The fixed half of a dough-bait press carries one bait form, and the other half swings 87° open on its pin; 100,000 a year are needed, for wet use. In mm from the pin axis, x toward the form and z up from the closing plane, it holds the pin (2 by 20, pointed over the last 0.3 at one end, knurled for 2.4 and 0.1 proud a side at the other) still, takes the other half's hinge end (radius 10.3, 14.7 wide), stops that half's heel (a flat 14.2 wide, 4 behind the axis, out to radius 12.5), bears a spring leg of 0.7 wire at x 23, z −9.4, centres a slot 3.9 wide ending round x 49.7, mouth at z 1.2, and seats a form plate 26.9 wide and 2 thick, x 58.2 to 85.9, top at z −1.2, back reaching −4.8, rebated 9.4 long each side at x 71. A pinch is 50 N; forcing it open puts 330 N on heel and pin.

Pin, stop, guide and form seat all fit in one ABS injection moulding: an open channel with a 1.8 mm back and 2 mm sides. The sides end in cheeks of 12.5 mm radius, 15 mm apart, which straddle the other half. Their holes are 1.97 mm, tight on the pin, and bosses outside lengthen the grip. At the pin's pointed end 165 N still gives about 38 MPa, close to ABS's yield of 42.

The back curls up between the cheeks, and its end is the stop: 330 N on about 14.2 × 1.9 mm is 12 MPa. A notched rib guides the spring's leg to the floor.

The post is 3.6 mm thick and rises to z = 4.5 mm, with a rounded tip to find the slot. It is bored out against sink and braced by a low rib. The form plate rests on a 0.9 mm ledge under two 0.25 mm barbs, low enough to strip off the core. Slides form the pin holes and bosses.

The model, in CadQuery:

```python
"""Lower arm."""

from math import cos, radians, sin, sqrt, tan
import cadquery as cq

LENGTH, HEAD_W, ARM_W, CHEEK_R = 100, 30, 19, 12.5
REACH = LENGTH - CHEEK_R
SIDE_WALL, HEAD_WALL, CROSS_WALL = 2, 1.6, 1.2
BACK_WALL = 1.8
DRAFT, EDGE_R, INSIDE_R, ROOT_R = 1, 1, 0.5, 1.2
RIM_Z, BACK_SLOPE, OPEN = -1.2, 2.5, 87
NECK_X, NECK_R, SHOULDER_X, SHOULDER_R, NOSE_BOW, NOSE_R = 53.5, 16, 61.5, 9, 2.5, 8.5
POCKET_X, POCKET_R = 58.2, 5
LEDGE = 0.9  # seat of the insert
BARB_X, BARB_L, BARB_H = 71, 9, 0.25
BARB_T = 0.5
RIB_XS, RIB_H, RIB_T, RIB_R = (25.5, 37.5), 9, 1, 0.4  # rib heights count from the back
LOW_RIB_X, LOW_RIB_H, NOTCH_W, NOTCH_DEPTH, NOTCH_R = 14.5, 6.5, 2.4, 2.5, 0.3
POST_X, POST_D, POST_TOP, POST_EDGE_R, POST_BORE = 49.5, 3.6, 4.5, 0.6, 1.8
POST_BORE_DEPTH, BRACE_H = 12, 4
KNUCKLE_X = 16.5
HEEL_X = -4  # opening stop
BOSS_D = 5.5
BOSS_H = 0.7
BOSS_R = 0.5
PIN_D = 2
SEAT_D = PIN_D - 0.03
PLATE_T = 2
FAR = 30  # reaches past an arm's depth or width
STOP_PLANE = cq.Plane(
    origin=(HEEL_X * cos(radians(OPEN)), 0, HEEL_X * sin(radians(OPEN))),
    xDir=(0, 1, 0),
    normal=(cos(radians(OPEN)), 0, sin(radians(OPEN))),
)  # where the open arm's heel lies in the lower arm


def back_z(x, inset=0):
    """Height of an arm's back, which is tangent to the cheeks, or of its floor."""
    return x * tan(radians(BACK_SLOPE)) - (CHEEK_R - inset) / cos(radians(BACK_SLOPE))


def facing_back(x, z):
    """A workplane at height z that looks toward the back."""
    return cq.Workplane(cq.Plane(origin=(x, 0, z), xDir=(1, 0, 0), normal=(0, 0, -1)))


def plan(side, radii, inset):
    """A symmetric outline that ends in the head's nose, from the corners of one side and their radii."""
    side = [*side, (REACH - NOSE_BOW, HEAD_W / 2)]
    path = cq.Workplane("XY").moveTo(*side[-1])
    for x, y in [*side[-2::-1], *[(x, -y) for x, y in side]]:
        path = path.lineTo(x, y)
    outline = cq.Face.makeFromWires(path.threePointArc((REACH, 0), side[-1]).wire().val())
    for (x, _), r in zip(side, (*radii, NOSE_R)):
        outline = outline.fillet2D(r, [v for v in outline.Vertices() if abs(v.X - x) < 0.1])
    return cq.Sketch().face(outline.outerWire().offset2D(-inset)[0])


def arm_plan(inset):
    """An arm seen from its open side: channel, neck and head."""
    side = [(-FAR, ARM_W / 2), (NECK_X, ARM_W / 2), (SHOULDER_X, HEAD_W / 2)]
    return plan(side, (ARM_W / 3, NECK_R, SHOULDER_R), inset)


def pocket_plan(inset):
    """The pocket of a head, one wall inside its outline."""
    return plan([(POCKET_X - HEAD_WALL, HEAD_W / 2)], [POCKET_R + HEAD_WALL], HEAD_WALL + inset)


def barbs(length):
    """The two low catches of a pocket. Their undersides slope at 45 degrees, to wedge the insert on to its ledge and strip off the core."""
    return (
        cq.Workplane("YZ", origin=(-length / 2, HEAD_W / 2 - HEAD_WALL, RIM_Z))
        .polyline([(-BARB_H, 0), (-BARB_H, -BARB_T), (BARB_H, -BARB_T - 2 * BARB_H), (BARB_H, 0)])
        .close()
        .extrude(length)
        .mirror("XZ", (0, 0, 0), union=True)
    )


def drafted(outline, inset):
    """A tall prism that is outline(inset) at z = 0 and narrows toward the back."""
    top = CHEEK_R + 3
    return (
        facing_back(0, top)
        .placeSketch(outline(inset - top * tan(radians(DRAFT))))
        .extrude(2 * top, taper=DRAFT)
    )


def side_view(inset, top):
    """An arm seen along the pin: the sloping back, and the cheek to which it is tangent."""
    r = CHEEK_R - inset
    tangency = (r * sin(radians(BACK_SLOPE)), -r * cos(radians(BACK_SLOPE)))
    return (
        cq.Workplane("XZ", origin=(0, FAR, 0))
        .moveTo(*tangency)
        .lineTo(LENGTH, back_z(LENGTH, inset))
        .lineTo(LENGTH, top)
        .lineTo(sqrt(r**2 - top**2), top)
        .threePointArc((-r, 0), tangency)
        .wire()
    )


def arm_outside():
    """The solid outer form of an arm, with its edges rounded."""
    return (
        side_view(0, RIM_Z)
        .extrude(2 * FAR)
        .edges(cq.selectors.NearestToPointSelector((CHEEK_R, 0, RIM_Z)))
        .fillet(ROOT_R)
        .intersect(drafted(arm_plan, 0))
        .faces("%PLANE")
        .filter(lambda f: abs(f.normalAt().z) > 0.9)  # back and rim
        .edges()
        .filter(lambda e: e.Center().y > 1)
        .fillet(EDGE_R)
    )


def channel(start, end, wall=SIDE_WALL):
    """The room between an arm's side walls."""
    start, end = start / cos(radians(DRAFT)), end / cos(radians(DRAFT))
    lean = FAR * tan(radians(DRAFT))
    span = (
        cq.Workplane("XZ", origin=(0, FAR, 0))
        .polyline([(start + lean, -FAR), (end - lean, -FAR), (end + lean, FAR), (start - lean, FAR)])
        .close()
        .extrude(2 * FAR)
    )
    return drafted(arm_plan, wall).intersect(span)


def arm_room(start):
    """The hollow of the channel, from start to the cross wall, and the head's pocket with its ledge and barbs."""
    room = (
        channel(start, POCKET_X - CROSS_WALL)
        .union(drafted(pocket_plan, LEDGE))
        .intersect(side_view(BACK_WALL, 0).extrude(2 * FAR))
        .faces("%PLANE")
        .filter(lambda f: f.normalAt().z < -0.9)  # floors
        .edges()
        .filter(lambda e: 1 < e.Center().x < REACH)
        .fillet(INSIDE_R)
    )
    plate = cq.Workplane("XY", origin=(0, 0, RIM_Z)).placeSketch(pocket_plan(0)).extrude(-PLATE_T)
    return room.union(plate).cut(barbs(BARB_L).translate((BARB_X, 0, 0)))


def ribs(*more):
    """Two tall cross ribs, a low one with a notch that guides the spring's leg, and more as (x, height)."""
    part = cq.Workplane("XY")
    width = ARM_W - SIDE_WALL
    for x, high in ((LOW_RIB_X, LOW_RIB_H), *((x, RIB_H) for x in RIB_XS), *more):
        depth = high - 0.75 * BACK_WALL
        foot = RIB_T / 2 + depth * tan(radians(DRAFT / 2))
        rib = (
            cq.Workplane("XZ", origin=(x, width / 2, back_z(x) + high))
            .polyline([(-foot, -depth), (foot, -depth), (RIB_T / 2, 0), (-RIB_T / 2, 0)])
            .close()
            .extrude(width)
            .faces(">Z")
            .edges("|Y")
            .fillet(RIB_R)
        )
        part = part.add(rib)
    notch = (
        cq.Workplane("XY", origin=(LOW_RIB_X, 0, back_z(LOW_RIB_X) + LOW_RIB_H))
        .box(2 * RIB_T, NOTCH_W, 2 * NOTCH_DEPTH)
        .edges("|X")
        .fillet(NOTCH_R)
    )
    return part.combine().cut(notch)


arm = arm_outside().cut(arm_room(-CHEEK_R))

# the back curls up between the cheeks, and its end is the opening stop
above_stop = cq.Workplane(STOP_PLANE).rect(2 * FAR, 2 * FAR).extrude(FAR)
arm = arm.cut(channel(-CHEEK_R - 1, KNUCKLE_X + 1).intersect(above_stop))

arm = arm.union(ribs((POST_X, BRACE_H)))  # the last rib braces the post sideways
post = (
    facing_back(POST_X, POST_TOP)
    .circle(POST_D / 2)
    .extrude(POST_TOP - back_z(POST_X, BACK_WALL / 2), taper=-DRAFT)
    .faces(">Z")
    .edges()
    .fillet(POST_EDGE_R)
)
post_bore = (
    facing_back(POST_X, POST_TOP)
    .circle(POST_BORE / 2)
    .extrude(POST_BORE_DEPTH, taper=DRAFT / 2)
)
arm = arm.union(post).cut(post_bore)

bosses = (
    cq.Workplane("XZ", origin=(0, -ARM_W / 2 - BOSS_H, 0))
    .circle(BOSS_D / 2)
    .extrude(-2 * BOSS_H)
    .faces("<Y")
    .edges()
    .fillet(BOSS_R)
    .mirror("XZ", (0, 0, 0), union=True)
)
seat = cq.Workplane("XZ", origin=(0, FAR / 2, 0)).circle(SEAT_D / 2).extrude(FAR)

result = arm.union(bosses).cut(seat)
```
